- Job: rear face and handle of a drawer that holds the paper roll of a kitchen machine. One a year.
- Datum: middle of the opening's lower edge, on the wall's outer face.
- Opening: 85 mm wide and 58 mm high; a fixed cover continues above it. The wall is 2.5 mm thick.
- The drawer's end lies level with the wall's inner face. It offers two M3 threads at 22 mm height, 34 mm to each side.
- The user pulls the drawer out by 62 mm with finger and thumb, against small magnets; allow 10 N.
- Anything that stands out may reach 15 mm at most.
- Painted to match its surroundings; indoors, up to 35 °C.

A plate with a handle, needed once, is quickest as a single PLA print, filled and painted. It prints flat on its inner face with the handle upward.

The plate is 84.4 by 57.4 mm, which leaves 0.3 mm all round, and 2.5 mm thick to end flush with the wall. Two countersunk M3 screws hold it; their heads leave 0.8 mm under the cone.

The pull is 40 mm wide and stands out 12 mm. Its neck is 4 mm thick and widens to 11 mm at the tip, so finger and thumb hook behind 3.5 mm on each side and need not pinch hard. The undercut slopes at 45° and prints without support.

Ten newtons pressed sideways on the tip bend the neck with 0.12 N m. Its section, 40 by 4 mm, then sees about 1.1 MPa across the layers, which is little for PLA. The tip's edges are chamfered by 0.6 mm for the fingers.

The model, in build123d:

```python
"""Paper door. The drawer's face, with an undercut pull for finger and thumb.

Drawn in its place in the machine: the origin is the middle of the machine, at counter height.
The brief's datum lies at (-58, 0, 26); x points into the machine and z up.
"""

from build123d import *

DEPTH = 116
WALL = 2.5
FRONT = DEPTH / 2
PLAY = 0.3  # round printed pieces
REAR = WALL - FRONT  # inside of the rear wall
COVER_Y = 42.5
DOOR_Z = (26, 84)
BREAK = 0.3
ARM_Y = (30, 34)
PULL_Z, PULL_LONG, PULL_OUT = 48, 40, 12
M3_CLEAR = 3.4
M3_HEAD = 6.8
BEHIND = (-1, 0, 0)


def seat(at, way):
    """A place on a face, with z pointing out of it."""
    return Plane(at, z_dir=way).location


def both(half):
    return -half, half


DOOR_SEATS = [seat((REAR, y, PULL_Z), BEHIND) for y in both(ARM_Y[1])]


def across(sketch, y0, y1, mode=Mode.ADD):
    """Extrudes a side view from y0 to y1."""
    extrude(Plane.XZ.offset(-y0) * sketch, amount=abs(y1 - y0), dir=(0, y1 - y0, 0), mode=mode)


def along(sketch, x0, x1, mode=Mode.ADD):
    """Extrudes a front view from x0 to x1."""
    extrude(Plane.YZ.offset(x0) * sketch, amount=abs(x1 - x0), dir=(x1 - x0, 0, 0), mode=mode)


def countersinks(seats, grip):
    """For ISO 10642 M3 screws that pass through so much material above their seats."""
    with Locations(*[place * Pos(0, 0, grip) for place in seats]):
        CounterSinkHole(M3_CLEAR / 2, M3_HEAD / 2, grip, 90)


def outline(*points):
    with BuildSketch() as sketch:
        with BuildLine():
            Polyline(*points, close=True)
        make_face()
    return sketch.sketch


def pad(w, h, r, at=(0, 0)):
    with BuildSketch() as sketch:
        with Locations(at):
            RectangleRounded(w, h, r)
    return sketch.sketch


def cover_profile(zs):
    return pad(2 * (COVER_Y - PLAY), zs[1] - zs[0] - 2 * PLAY, 1, (0, sum(zs) / 2))


pull = [(0, 2), (PULL_OUT - 5.5, 2), (PULL_OUT - 2, 5.5), (PULL_OUT, 5.5)]
with BuildPart() as door:
    along(cover_profile(DOOR_Z), -FRONT, REAR)
    across(outline(*((-FRONT - x, PULL_Z + s * z) for s in (1, -1) for x, z in pull[::s])), *both(PULL_LONG / 2))
    chamfer(door.edges().group_by(Axis.X)[0], 2 * BREAK)
    countersinks(DOOR_SEATS, WALL)

result = door.part
```
